The robot's head turns on this part, and its cables run up through it. z = 0 is the top of the neck deck.

- Two bearings, 35 × 47 × 7, lie at z = −31 to −24 and −3 to 4; they must keep the part from lifting out.
- The drive gear has a 39.5 mm bore and sits at z = 4.6 to 24. It grips by a corrugated ring, 38 mm inside and 10 mm long, that slips at 2.5 N m.
- The head's fork stands on top at z = 65, with four M4 screws on a 34 mm circle and a 22 mm cable hole.
- A 5 m6 × 16 pin at z = −37 points forward into a stop notch, 25.5 mm from the axis.
- A Hall switch in front at z = −13.5 looks for a 4 × 2 mm magnet.
- The head's throat edge, 50 mm in radius and 125.4 below the nod axis, must touch at 12 degrees of nod, just above z = 24.

A child can twist the head with 12.5 N m. 1,000 a year.

All its working faces share one axis, so the sleeve is turned from 6061-T6 bar. The diameters grow upward: 35 for the bearings, 38 for the slip ring, 39.34 to centre the gear, and 46 at the top. Bearings, ring and gear all go on from below. A circlip groove under the lower bearing keeps the sleeve down.

The 46 mm comes from the nod stop: 50 × cos 12° − 125.4 × sin 12° = 22.8 mm from the axis. It also leaves 4 mm of metal either side of the fork's M4 threads. The bore is 22 mm, to match the fork.

A hard twist ends on the stop pin, with 12.5 N m/25.5 mm = 490 N. The pin sits 6 mm deep in a reamed press-fit hole, where the peak pressure is about 200 MPa, under the alloy's yield of some 275.

The sleeve is hard anodised, so that the slipping ring doesn't gall it. Journal, threads and pin hole are masked. A small blind pocket holds the magnet.

The part in CadQuery (millimetres):

```python
"""Neck sleeve."""

import math
import cadquery as cq

SHOULDER_Z = 508
PITCH = {3: 0.5, 4: 0.7, 5: 0.8}
CIRCLIPS = {17: (16.2, 1.1, 1), 25: (23.9, 1.3, 1.2), 35: (33, 1.6, 1.5)}  # DIN 471: groove diameter, groove width, thickness
PLATE_T = 2.66
SHEET_T = 2.28
CHASSIS_Z = 95
CHASSIS_TOP = CHASSIS_Z + PLATE_T
COLUMN_L = 365
DECK_Z = CHASSIS_TOP + COLUMN_L
DECK_TOP = DECK_Z + SHEET_T
NECK_Z = 2 * SHOULDER_Z - DECK_TOP
NECK_TOP = NECK_Z + SHEET_T
BEARINGS = {"6903": (17, 30, 7), "6805": (25, 37, 7), "6807": (35, 47, 7), "688": (8, 16, 5)}
DOWEL_PRESS = 0.025
NECK_HOUSING_L = 35
FLANGE_T = 4
STOP_PIN_D = 5
CLUTCH_RING = 0.75
HARD_COAT = 0.05  # half of it grows outward, so it closes a gap between two coated faces by as much
INDEX_MAGNET = (4, 2)
INDEX_SUNK = 0.3
NECK_SKIRT = 10
YAW_PIN_DOWN = 6
GEAR_Z, GEAR_HUB = NECK_TOP + 8, 16
SLEEVE_D, SLEEVE_SEAT, SLEEVE_BORE, SLEEVE_UP, SLEEVE_PCD = 46, 38, 22, 65, 34
GEAR_BORE = SLEEVE_SEAT + 2 * CLUTCH_RING
YAW_RING_W = 10


def chamfered(profile):
    """A profile of (radius, z) corners; a third figure is the chamfer at that corner."""
    out = []
    for k, (r, z, *size) in enumerate(profile):
        for r1, z1, *_ in (profile[k - 1], profile[(k + 1) % len(profile)]) if size else ():
            share = size[0] / math.hypot(r1 - r, z1 - z)
            out.append((r + (r1 - r) * share, z + (z1 - z) * share))
        out += [] if size else [(r, z)]
    return out


def turned(profile):
    """A profile revolved about z."""
    return cq.Workplane("XZ").polyline(chamfered(profile)).close().revolve(360, (0, 0, 0), (0, 1, 0))


def square(pitch):
    """The four corners of a hole pattern."""
    return [(i * pitch / 2, j * pitch / 2) for i in (-1, 1) for j in (-1, 1)]


def on_circle(diameter):
    """Four holes on a bolt circle, at 45 degrees."""
    return square(diameter / math.sqrt(2))


def point_of(diameter):
    """The length of a twist drill's point."""
    return diameter / 2 / math.tan(math.radians(59))


def tapped(size, depth):
    """A blind thread, down from the origin; its core hole runs on three pitches and ends in the drill's point."""
    core, end = size - PITCH[size], depth + 3 * PITCH[size]
    return turned([(0, 1), (size / 2, 1), (size / 2, -depth), (core / 2, -depth), (core / 2, -end), (0, -end - point_of(core))])


def groove(shaft, z):
    """A DIN 471 groove that ends at z, as corners of a rising profile."""
    root, wide = CIRCLIPS[shaft][:2]
    return [(shaft / 2, z - wide), (root / 2, z - wide), (root / 2, z), (shaft / 2, z)]


INDEX_POCKET = (INDEX_MAGNET[0] + 0.1, INDEX_MAGNET[1] + INDEX_SUNK)


def index_pocket():
    """A drilled magnet pocket, from the origin along x."""
    radius, depth = INDEX_POCKET[0] / 2, INDEX_POCKET[1]
    pocket = turned([(0, -1), (radius, -1), (radius, depth), (0, depth + point_of(2 * radius))])
    return pocket.rotate((0, 0, 0), (0, 1, 0), 90)


NECK_FOOT = FLANGE_T - NECK_HOUSING_L
SKIRT_END = NECK_FOOT - NECK_SKIRT
YAW_PIN_Z = NECK_FOOT - YAW_PIN_DOWN
NECK_INDEX = (NECK_FOOT + FLANGE_T) / 2
JOURNAL, GEAR_TOP, YAW_RING_TOP = BEARINGS["6807"][0], GEAR_Z - NECK_TOP + GEAR_HUB, FLANGE_T + 0.6 + YAW_RING_W
GEAR_PILOT = GEAR_BORE - 0.06 - 2 * HARD_COAT
SLEEVE = [(SLEEVE_BORE / 2, SKIRT_END - 3, 1), (JOURNAL / 2, SKIRT_END - 3, 0.8), *groove(JOURNAL, NECK_FOOT), (JOURNAL / 2, FLANGE_T), (SLEEVE_SEAT / 2, FLANGE_T, 0.3),
          (SLEEVE_SEAT / 2, YAW_RING_TOP), (GEAR_PILOT / 2, YAW_RING_TOP, 0.2), (GEAR_PILOT / 2, GEAR_TOP), (SLEEVE_D / 2, GEAR_TOP, 0.4), (SLEEVE_D / 2, SLEEVE_UP, 0.5),
          (SLEEVE_BORE / 2, SLEEVE_UP, 1)]

sleeve = turned(SLEEVE)
for x, y in on_circle(SLEEVE_PCD):
    sleeve = sleeve.cut(tapped(4, 10).translate((x, y, SLEEVE_UP)))
sleeve = sleeve.cut(index_pocket().translate((-JOURNAL / 2, 0, NECK_INDEX)))

yaw_pin = cq.Workplane("YZ", origin=(0, 0, YAW_PIN_Z)).circle((STOP_PIN_D - DOWEL_PRESS) / 2).extrude(-SLEEVE_D)
sleeve = sleeve.cut(yaw_pin)

result = sleeve
```
